Top half of a toy quadcopter's pull-off arm; the gears and motor should show through it. Distances x are from the craft's centre, heights from the joint with the lower shell.

- Lower shell: 14 wide at x 26 to 40, 11.6 at 67, 10.2 at 103, then a 26 mm round pod at 114. Screws of 1.4 at (121.6, ±8.6), (94.4, 0), (36.4, 4.3). Peg hole of 1.4 at (84, 0), 2 deep.
- Hub socket to x 39: 14.2 wide, roof at 7.6.
- Drive carrier, white: 1 mm plate on the joint, with the gears below it; 6.3 mm tower at 114, up to 18; 7 mm motor at 103.65, top at 21, leads entering there, in a 9.3 mm sleeve up to 7.
- Blades: pass at 24 over the motor.
- Lamps: 3 mm, at (113, ±7.2), tips at 8.9. Their white board, 0.8 thick, lies on the carrier's plate from x 107.8 to 121; the heads of its pegs reach 2.2.
- Plug: 9.6 × 3.4, x 27 to 31, centre at 2; its nose, 8.4 × 2.4, sticks out through the shell's end.
- Latch horns: x 43.7, must stop at 2.85. The latch's nose, 4.6 wide from x 32.6, then stands above the joint.
- Guard: prongs 8.8 across, 1.05 to 5.95 high, from x 118.8, cut away below 2.3 as far as x 120.6 to pass over the lamps' board; root 10.2 across from x 125.8; 0.55 barb on top, catching at 122.2.

Lift is 0.4 N at 114. Make 800,000 yearly.

Most of this shell's shape follows what it covers. Clear ABS, injection moulded with 0.9 mm general walls, shows the motor and forms all the seats in one shot. The gears are a miss: they turn below the joint, and the carrier's white plate and the lamps' board hide over nine tenths of the main gear from above. No change to this shell mends that; the carrier must be clear too, and then the lamps' board hides only about half of the main gear. The pinion stays under the motor and shows only from below, through a clear lower shell. At 800,000 a year I want no slides, so the parting line steps up over the carrier's plate, the guard's socket and the plug's notch.

The motor's hood ends at 23.1 mm, just under the blades, with a 4 mm vent on top and a channel on its inboard side for the leads. Two ribs inside stop 0.3 mm above the can, so the motor cannot ride up and take its pinion out of mesh.

At the pod's outer end a raised socket takes the guard with 0.05 mm a side. Its cheeks run solid into the screw bosses, which carry the guard's side knocks. A pocket in the roof catches the barb.

Further ribs trap the plug and stop the latch's horns. A strip 4.4 mm wide is raised along the arm's top.

CAD program (build123d, mm):

```python
"""Upper arm shell. Heights here are above the floor; the joint with the lower shell, the brief's zero, is at SEAM."""

import functools
import math
from build123d import *

WALL = 0.9  # the thinnest that fills in ABS
DRAFT = 1.0
RIB_DRAFT = 0.6
SEAM = 20.5  # where upper and lower shells meet
UP = 1
CLEAR_D = 1.6
WELL_D = 3.1
WELL_BOSS_D = 5.0
COLLAR_END = 39
BOARD_Z = 20.5
BOARD_T = 0.8
BOARD_TOP = BOARD_Z + BOARD_T
SOCKET_W = 8.4
SOCKET_H = 2.4
PLUG_Z = BOARD_TOP + SOCKET_H / 2
PLUG_L = 4.2
PLUG_W = 9.6
PLUG_H = 3.4
PLUG_FLOAT = 0.15
ROOT_X = 26
ROOT, ROOT_END = (7.0, 16.0, 28.0), (6.88, 16.12, 27.88)  # the root tapers as the collar's bore does
ARM_STEP_X, ARM_NECK_X = 66, 84
ARM_ROWS = [(ROOT_X, *ROOT_END), (40, *ROOT), (ARM_STEP_X, 6.3, 16.6, 27.4), (ARM_STEP_X + 1, 5.8, 17.2, 27.0), (ARM_NECK_X, 5.6, 17.2, 26.8),
            (ARM_NECK_X + 1, 5.2, 17.6, 26.6), (103, 5.1, 17.6, 26.5)]
SPINE_W, SPINE_TOPS = 4.4, (28.3, 27.15)  # the raised strip along the arm, from the flange to the neck
ARM_EDGE_R, ROOT_LEAD = 1.7, 0.35
FLANGE_L, FLANGE_GAP = 1.4, 0.4  # the latch's barb needs half of this gap to drop into the hub socket's floor
ROOT_SCREW = (36.4, 4.3)
ROOT_SCREW_Z = SEAM + 1
PEG_X, PEG_D = ARM_NECK_X, 1.3
ROTOR_X = 114
POD_R, POD_WAIST_R, POD_NECK = 13, 16, 4.6
POD_TOP, POD_CROWN, POD_EDGE, POD_FLOOR, POD_DISH = 26.2, 27.8, 17.7, 15.0, 3.2
POD_SCREWS = [(121.6, 8.6), (121.6, -8.6), (94.4, 0)]
ARM_SCREWS = [*POD_SCREWS, ROOT_SCREW]
POD_SCREW_Z = 22.4
POD_BOSS_TOP = 27.3
HOOD_TOP, HOOD_BASE_R, HOOD_TOP_R, HOOD_VENT_D = 43.6, 5.85, 5.1, 4
LAMP_AT = [(113, 7.2), (113, -7.2)]
LAMP_D = 3
BEZEL_TOP = 28.1
FOOT_ROWS = [(16.0, 14, 11.0, 4.8), (7.4, 12.6, 8.4, 3.8), (5.2, 10.6, 5.2, 2.0), (0, 9.6, 4.0, 1.4)]  # height, length, width, corner
MOUTH_X, MOUTH_W, MOUTH_TOP = 118.6, 13.4, 27.9  # the raised socket for the guard
CHEEK_OUT, CHEEK_END_OUT = 7.4, 6.9  # its cheeks fill the corner between screw boss and wall, and are thinner at their inner ends
LATCH_TIP = 32.6
LATCH_NOSE_W = 4.6
LATCH_BUTTON_X = 43.7
LATCH_PLAY, LATCH_HORN_TOP, LATCH_STROKE = 0.3, 22.5, 0.85  # 0.6 at the latch's button frees the latch's barb; at the stop its leaf has 40 MPa
NOSE_RELIEF = 0.4  # a step under the root screw's boss, which the latch's nose rises into
MODULE = 0.3
PINION_TEETH = 9
GEAR_TEETH = 60
MOTOR_X = ROTOR_X - MODULE * (PINION_TEETH + GEAR_TEETH) / 2
MOTOR_L = 20
DECK_T = 1.0
DECK_STEP_X = 118.9
DECK_TOP = SEAM + DECK_T
TOWER_D = 6.3
LIGHT_T = 0.8
LIGHT_OUTLINE = [(107.8, 4.6), (107.8, 9.6), (118.3, 9.6), (118.3, 6.6), (119.7, 5.2), (121, 5.2)]
GUARD_Z = 24
GUARD_H = 4.9
PRONG_TIP = 118.8
PRONG_ROOT = 125.8
GUARD_ROOT_END = 129
GUARD_ROOT_W = 10.2
PRONG_OUT = 4.4
PRONG_PLAY = 0.05
FINGER_TIP = 120.9
FINGER_CATCH = 122.2
FINGER_W = 2.6
FINGER_BARB = 0.55
ON_FLOOR = (Align.CENTER, Align.CENTER, Align.MIN)


def tan(degrees):
    return math.tan(math.radians(degrees))


def post(places, d, z0, z1, draft=RIB_DRAFT, mode=Mode.ADD):
    """Round bosses, pegs or cored holes."""
    high = abs(z1 - z0)
    with Locations(*[Location((x, y, z0), (0 if z1 > z0 else 180, 0, 0)) for x, y in places]):
        if draft:
            Cone(d / 2, d / 2 - high * tan(draft), high, align=ON_FLOOR, mode=mode)
        else:
            Cylinder(d / 2, high, align=ON_FLOOR, mode=mode)


def bore(places, d, z0, z1, draft=0):
    post(places, d, z0, z1, draft, Mode.SUBTRACT)


def rib(x0, x1, y0, y1, z0, z1, angles=(0,), draft=RIB_DRAFT, mode=Mode.ADD):
    """A four-sided rib or window, repeated at these angles about the hub's axis."""
    length, width, high = x1 - x0, y1 - y0, abs(z1 - z0)
    lean = high * tan(draft)
    base = Plane((x0, y1, z0), (1, 0, 0), (0, -1, 0)) if z1 > z0 else Plane((x0, y0, z0), (1, 0, 0), (0, 1, 0))
    solid = Solid.make_wedge(length, high, width, lean, lean, length - lean, width - lean, base)
    add([solid.rotate(Axis.Z, a) for a in angles], mode=mode)


def window(x0, x1, y0, y1, z0, z1, angles=(0,), draft=RIB_DRAFT):
    rib(x0, x1, y0, y1, z0, z1, angles, draft, Mode.SUBTRACT)


def both_sides(y0, y1):
    return (y0, y1), (-y1, -y0)


def arm_section(row, side, inset, lean=0):
    x, half, bottom, top = row
    half, high = half - inset, (top - SEAM if side == UP else SEAM - bottom) - inset
    with BuildSketch(Plane.YZ) as section:
        Polygon(*[(side * y, side * z) for y, z in ((half, 0), (half - high * tan(1.5), high), (high * tan(1.5) - half, high), (-half, 0))], align=None)
        fillet([v for v in section.vertices() if abs(v.Y) > 0.1], ARM_EDGE_R - inset)
    return Pos(x, 0, SEAM) * Rot(0, side * lean, 0) * section.sketch


def sleeve(x0, x1, side, inset):
    """A length of the arm root's section, with draft on both ends."""
    with BuildPart() as body:
        extrude(arm_section((x0 - 1, *ROOT), side, inset), amount=x1 - x0 + 2, dir=(1, 0, 0))
        rib(x0, x1, -12, 12, SEAM, SEAM + side * 12, draft=DRAFT, mode=Mode.INTERSECT)
    return body.part


def pod_outline(inset, z):
    """A disc that flows into the arm through two hollow arcs."""
    rise = POD_NECK + POD_WAIST_R
    run = math.sqrt((POD_R + POD_WAIST_R) ** 2 - rise ** 2)
    share = (POD_R - inset) / (POD_R + POD_WAIST_R)
    neck, tangent = (ROTOR_X - run, POD_NECK - inset), (ROTOR_X - run * share, rise * share)
    with BuildSketch(Plane.XY.offset(z)) as outline:
        with BuildLine():
            for s in (1, -1):
                TangentArc((neck[0], s * neck[1]), (tangent[0], s * tangent[1]), tangent=(1, 0))
            ThreePointArc(tangent, (ROTOR_X + POD_R - inset, 0), (tangent[0], -tangent[1]))
            Line(neck, (neck[0], -neck[1]))
        make_face()
    return outline.sketch


def plan_rounded(x, z, length, width, corner):
    with BuildSketch(Plane.XY.offset(z)) as outline:
        with Locations((x, 0)):
            RectangleRounded(length, width, corner)
    return outline.sketch


@functools.cache
def arm_skin(side, inset=0.0):
    with BuildPart() as skin:
        rows = [(x + (inset if x == ROOT_X else -inset * 0.6), *rest) for x, *rest in ARM_ROWS]
        if not inset:  # the lead-in of the root
            half, bottom, top = ROOT_END
            rows[:1] = [(ROOT_X, half - ROOT_LEAD, bottom + ROOT_LEAD, top - ROOT_LEAD), (ROOT_X + 2 * ROOT_LEAD, *ROOT_END)]
        loft([arm_section(row, side, inset, DRAFT if k == 0 else 0) for k, row in enumerate(rows)], ruled=True)
        if side == UP:
            start, end = COLLAR_END + FLANGE_GAP + 0.4 + inset, ARM_NECK_X + 1 - inset
            with BuildSketch(Plane.XZ):
                Polygon((start, SEAM + 1), (end + 4, SEAM + 1), (end, SPINE_TOPS[1] - inset), (start + 0.2, SPINE_TOPS[0] - inset), align=None)
            extrude(amount=SPINE_W / 2 - inset, both=True)
            with BuildPart() as pod:
                loft([pod_outline(inset, SEAM), pod_outline(inset + 0.15, POD_TOP - inset)], ruled=True)
                fillet(pod.edges().group_by(Axis.Z)[-1].sort_by(Axis.X)[1:], 1.8 - inset)
            with Locations((ROTOR_X, 0, POD_TOP - 0.2 - inset * 1.04)):
                Cone(POD_R - 2.2, 4.4, POD_CROWN - POD_TOP + 0.2, align=ON_FLOOR)
            with BuildPart() as hood:
                with Locations((MOTOR_X, 0, SEAM + 1)):
                    Cone(HOOD_BASE_R - inset, HOOD_TOP_R - inset, HOOD_TOP - SEAM - 1 - inset, align=ON_FLOOR)
                fillet(hood.edges().sort_by(Axis.Z)[-1], 1.2 - inset)
            # the channel for the motor's leads
            loft([plan_rounded(MOTOR_X - 3.5, z, length - 2 * inset, width - 2 * inset, 1.3 - inset)
                  for z, length, width in ((SEAM + 1, 6.6, 5.0), (HOOD_TOP - 0.01 - inset, 4.4, 4.0))], ruled=True)
        else:
            loft([pod_outline(inset, SEAM), pod_outline(inset + 0.1, POD_EDGE + inset * 0.55), pod_outline(POD_DISH + inset * 0.3, POD_FLOOR + inset)], ruled=True)
            loft([plan_rounded(ROTOR_X, z + inset * (1 if k in (0, 3) else 0.4), length - 2.05 * inset, width - 2.05 * inset, corner - inset)
                  for k, (z, length, width, corner) in enumerate(FOOT_ROWS)], ruled=True)
    return skin.part


def plug_seat(z0, z1):
    """A rib on each side of the plug, and one behind it, in two parts with the leads between them."""
    for y0, y1 in both_sides(3.8, 8):
        rib(ROOT_X + WALL + PLUG_L + 2 * PLUG_FLOAT, ROOT_X + WALL + PLUG_L + 1.4, y0, y1, z0, z1)
    for y0, y1 in both_sides(PLUG_W / 2 + PLUG_FLOAT, 8):
        rib(ROOT_X + WALL + PLUG_L / 2 - 0.55, ROOT_X + WALL + PLUG_L / 2 + 0.55, y0, y1, z0, z1)


def plug_notch():
    """Where the plug's nose passes the end of the upper shell."""
    with BuildPart() as notch:
        rib(ROOT_X - 1, ROOT_X + WALL + 0.3, -SOCKET_W / 2 - 0.2, SOCKET_W / 2 + 0.2, SEAM, PLUG_Z + SOCKET_H / 2 + 0.2)
    return notch.part


def guard_mouth():
    """The socket that the guard's root and prongs slide into, with a pocket in its roof for the finger's barb."""
    top, half = GUARD_Z + GUARD_H / 2 + 0.1, PRONG_OUT + PRONG_PLAY + (GUARD_Z - SEAM) * tan(RIB_DRAFT)
    with BuildPart() as mouth:
        rib(PRONG_TIP + 0.2, PRONG_ROOT, -half, half, SEAM, top)
        rib(PRONG_ROOT - 0.15, GUARD_ROOT_END + 1, -GUARD_ROOT_W / 2 - 0.2, GUARD_ROOT_W / 2 + 0.2, SEAM, top)
        rib(FINGER_TIP - 0.3, FINGER_CATCH, -FINGER_W / 2 - 0.3, FINGER_W / 2 + 0.3, top - 0.1, top + FINGER_BARB - 0.05)
        with BuildSketch(Plane.XZ):  # the lead-in
            Polygon((ROTOR_X + POD_R - 0.7, top), (GUARD_ROOT_END, top), (GUARD_ROOT_END, top + 0.5), (ROTOR_X + POD_R + 0.1, top + 0.5), align=None)
        extrude(amount=GUARD_ROOT_W / 2, both=True)
    return mouth.part


with BuildPart() as hump:
    post([(ROTOR_X, 0)], 2 * POD_R + 0.6, SEAM, MOUTH_TOP, 1.5)
    rib(MOUTH_X - 0.2, 135, -MOUTH_W / 2, MOUTH_W / 2, SEAM, MOUTH_TOP, draft=1.5, mode=Mode.INTERSECT)
    fillet(hump.edges().group_by(Axis.Z)[-1], 0.5)
with BuildPart() as inside:
    post(POD_SCREWS[:2], WELL_BOSS_D + 0.2, 29, SEAM)
    post(POD_SCREWS[2:], WELL_BOSS_D + 0.1, 29, DECK_TOP)
    post([ROOT_SCREW], WELL_BOSS_D + 0.1, 29, SEAM)
    post([(PEG_X, 0)], 2.3, 29, SEAM)
    for y0, y1 in both_sides(2.6, 8):  # the latch's stop
        rib(LATCH_BUTTON_X - 0.55, LATCH_BUTTON_X + 0.55, y0, y1, 29, LATCH_HORN_TOP + LATCH_STROKE)
    rib(ARM_STEP_X - 2.5, ARM_STEP_X - 1.5, -8, 8, 29, SEAM + 4.5)
    plug_seat(29, SEAM)
    rib(ROOT_X, ROOT_X + WALL + PLUG_L, -0.55, 0.55, 29, PLUG_Z + PLUG_H / 2 + PLUG_FLOAT)
    for y0, y1 in both_sides(2.7, 6):  # keep the motor from riding up out of mesh
        rib(MOTOR_X - 0.5, MOTOR_X + 0.5, y0, y1, HOOD_TOP, DECK_TOP + MOTOR_L + 0.3)
    for y0, y1 in both_sides(PRONG_OUT - 0.2, CHEEK_OUT):  # the cheeks that the guard's prongs bear on
        rib(LIGHT_OUTLINE[-1][0] + 0.3, 130, y0, y1, 29, SEAM)
    for y0, y1 in both_sides(PRONG_OUT - 0.2, CHEEK_END_OUT):  # their inner ends clear the light board
        rib(PRONG_TIP + 0.5, POD_SCREWS[0][0], y0, y1, 29, DECK_TOP + LIGHT_T + 0.7)
with BuildPart() as shell:
    add(arm_skin(UP))
    add(sleeve(COLLAR_END + FLANGE_GAP, COLLAR_END + FLANGE_L, UP, -1.1))
    add(hump.part)
    post(POD_SCREWS[:2], WELL_BOSS_D + 0.1, SEAM, POD_BOSS_TOP)
    post(POD_SCREWS[2:], WELL_BOSS_D, POD_TOP, POD_BOSS_TOP)
    post(LAMP_AT, LAMP_D + 2.4, POD_TOP - 0.5, BEZEL_TOP, 3)
    add(arm_skin(UP, WALL) - inside.part, mode=Mode.SUBTRACT)
    post([(PEG_X, 0)], PEG_D, SEAM, SEAM - 1.6, 1.5)
    window(DECK_STEP_X, 135, -20, 20, SEAM - 1, DECK_TOP, draft=0)
    window(LATCH_TIP, LATCH_BUTTON_X, 0, LATCH_NOSE_W / 2 + LATCH_PLAY, SEAM, SEAM + NOSE_RELIEF)
    add([guard_mouth(), plug_notch()], mode=Mode.SUBTRACT)
    for places, seat in ((POD_SCREWS, POD_SCREW_Z), ([ROOT_SCREW], ROOT_SCREW_Z)):
        bore(places, WELL_D + 0.1, POD_BOSS_TOP + 1, seat, RIB_DRAFT)
    bore(ARM_SCREWS, CLEAR_D, POD_SCREW_Z, SEAM)
    bore([(ROTOR_X, 0)], TOWER_D + 0.2, POD_TOP - 1, POD_CROWN + 1)
    bore(LAMP_AT, LAMP_D + 0.4, POD_TOP - 2, BEZEL_TOP)
    bore([(MOTOR_X, 0)], HOOD_VENT_D, HOOD_TOP - 2, HOOD_TOP)

result = shell.part
```
